- Job: fixed front end of a hollow robot joint. It bolts to the robot's link and holds the output bearing. 1,500 a year.
- Datum: its rear face, on the gear housing. Distances run forward; 0° is a rim screw, and angles run anticlockwise as seen from the rear.
- Bearing: 2 mm crossed rollers at 45° on a 26.5 mm circle, centred at 2.1. A separate 32 mm race ring carries the rear half of the outer race; its front face is at 1.9 and must stay free.
- Output flange: 26 mm across up to 3.6, then 23.5 mm; its face is at 6.9. A 27 × 1.4 mm lip seal runs on the 23.5.
- Link: 31 mm hole, seated at 2.9; eight M2 screws on 36.5 mm, at 22.5° and every 45°.
- Eight M1.4 rim screws on 36.5 mm, heads 2.6 × 1.4 mm, below the link's seat.
- Two 2 mm dowels on 36 mm, at 12° and 192°, standing out 1.6.
- Load: 6.3 N m from dowels to link, and 63 N sideways.
- At most 45 mm across.

The rollers can run directly in this piece if it is bearing steel, so it is 100Cr6, turned, with the raceway hardened and ground. That saves the width of a separate outer ring.

The front half of the V opens to a split face at 2.0 mm, 0.1 mm short of the race ring. A 32 mm bore behind it centres that ring. Ahead of the V, the 27 mm land takes the seal, and a 0.6 mm lip, 0.15 mm a side off the flange, covers it.

The rim is 40 mm across, which leaves 0.75 mm outside the M2 threads. Those run through its full 2.9 mm. The screw heads lie in scallops 3 mm wide and 1.5 mm deep, open to the outside, so they end 0.1 mm below the link and have 1.4 mm of steel under them. The dowel holes are blind, so they don't open into the link's seat. At 2.03 mm they leave play for retaining compound.

CAD program (build123d, mm):

```python
"""Front ring.

z runs rearward from the front face of the boss, so the brief's datum is at z = 5.8.
RACE_Z and RACE_RING_Z count from the output flange's face, 1.1 ahead of the boss.
"""

import math
from build123d import *

CLOSE_BOND = 0.02
TIGHT = 0.01  # allowed for the dowels' size over their nominal 2 mm
EDGE = 0.2
LEAD = 0.3  # lead-in of a seat
M1_4 = dict(d=1.4, pitch=0.3, drill=1.1, clear=1.6, head=2.6, key=1.3)
M2 = dict(d=2.0, pitch=0.4, drill=1.6, clear=2.2, head=3.8, key=1.5)
HEAD_ROOM = 1.5
DOWEL_D = 2
DOWELS = 2
DOWEL_DRILL = 1.85
BODY_D = 40
FLANGE_PROUD, BOSS_D, BOSS_L, RIM_L = 1.1, 31, 2.9, 2.9
RIM_PCD, RIM_SCREWS = 36.5, 8
MOUNT_ANGLE = 180 / RIM_SCREWS  # the M2 mounting holes lie midway between the rim screws
RIM_DOWEL_PCD, RIM_DOWEL_ANGLE, RIM_DOWEL_DEPTH, RIM_DOWEL_HOLE_L = 36, 12, 1.8, 2.3  # blind in the front ring
SCALLOP_W, SCALLOP_FLARE = 3.0, 0.5
ROLLER_D = 2.0
ROLLER_PCD = 26.5
RACE_Z, RACE_GAP, RACE_SPLIT = 4.8, 0.25, 0.2  # middle of the V; half the gap between the lands; the split behind the middle
RACE_RING_D = 32
RACE_OPEN = 0.1  # the split stays open: the rims seat on each other, and the race ring's foot is ground to suit the rollers' preload
LIP_L = 0.6
LIP_D = 23.8
RACE_RING_Z = RACE_Z + RACE_SPLIT
VEE = ROLLER_D / math.sqrt(2)  # from the rollers' circle to the root of each V
VEE_MOUTH = VEE - RACE_GAP
OUTER_LAND_D = ROLLER_PCD + 2 * RACE_GAP
VEE_ROOT_D = ROLLER_PCD + 2 * VEE
BONDED_DOWEL_HOLE = DOWEL_D + TIGHT + CLOSE_BOND  # the compound fills the play that takes up the error of the holes' places


def half_section(outside, inside, blends=()):
    """The half section of a turned piece, with its chamfers; a blend is (corner, radius)."""
    corners = outside + inside[::-1]
    with BuildSketch(Plane.XZ) as section:
        Polygon(*[(d / 2, z) for d, z, *_ in corners], align=None)
        for d, z, *size in corners:
            if size:
                chamfer(section.vertices().sort_by_distance((d / 2, z))[0], size[0])
        for (d, z), radius in blends:
            fillet(section.vertices().sort_by_distance((d / 2, z))[0], radius)
    return section.sketch


def polar(diameter, angle):
    return diameter / 2 * math.cos(math.radians(angle)), diameter / 2 * math.sin(math.radians(angle))


def ring_of(diameter, count, start=0):
    return [polar(diameter, start + 360 * k / count) for k in range(count)]


RIM_DOWEL_HOLES = ring_of(RIM_DOWEL_PCD, DOWELS, RIM_DOWEL_ANGLE)
FRONT_RING_L = BOSS_L + RIM_L
FRONT_VEE_Z, FRONT_SPLIT_Z = RACE_Z - FLANGE_PROUD, RACE_RING_Z - RACE_OPEN - FLANGE_PROUD
FRONT_RING_OUTSIDE = [(BOSS_D, 0, EDGE), (BOSS_D, BOSS_L), (BODY_D, BOSS_L, EDGE), (BODY_D, FRONT_RING_L, EDGE)]
FRONT_RING_INSIDE = [(LIP_D, 0), (LIP_D, LIP_L), (OUTER_LAND_D, LIP_L), (OUTER_LAND_D, FRONT_VEE_Z - VEE_MOUTH),
                     (VEE_ROOT_D + 2 * (RACE_SPLIT - RACE_OPEN), FRONT_SPLIT_Z), (RACE_RING_D, FRONT_SPLIT_Z), (RACE_RING_D, FRONT_RING_L, LEAD)]


def scalloped_rim():
    with BuildSketch() as rim:
        Circle(BODY_D / 2)
        with PolarLocations(RIM_PCD / 2 + SCALLOP_W, RIM_SCREWS):
            SlotCenterToCenter(2 * SCALLOP_W, SCALLOP_W, mode=Mode.SUBTRACT)
        fillet([v for v in rim.vertices() if math.hypot(v.X, v.Y) > BODY_D / 2 - EDGE], SCALLOP_FLARE)
    return rim.sketch


with BuildPart() as ring:
    revolve(half_section(FRONT_RING_OUTSIDE, FRONT_RING_INSIDE), Axis.Z)
    with BuildSketch(Plane.XY.offset(BOSS_L)) as scallops:
        Circle(BODY_D / 2 + 1)
        add(scalloped_rim(), mode=Mode.SUBTRACT)
    extrude(scallops.sketch, HEAD_ROOM, mode=Mode.SUBTRACT)
    with PolarLocations(RIM_PCD / 2, RIM_SCREWS):
        Hole(M1_4["clear"] / 2)
    with PolarLocations(RIM_PCD / 2, RIM_SCREWS, MOUNT_ANGLE):
        Hole(M2["d"] / 2)
    with Locations(Plane.XY.offset(FRONT_RING_L)), Locations(*RIM_DOWEL_HOLES):
        Hole(DOWEL_DRILL / 2, RIM_DOWEL_HOLE_L)
        Hole(BONDED_DOWEL_HOLE / 2, RIM_DOWEL_DEPTH)

result = ring.part
```
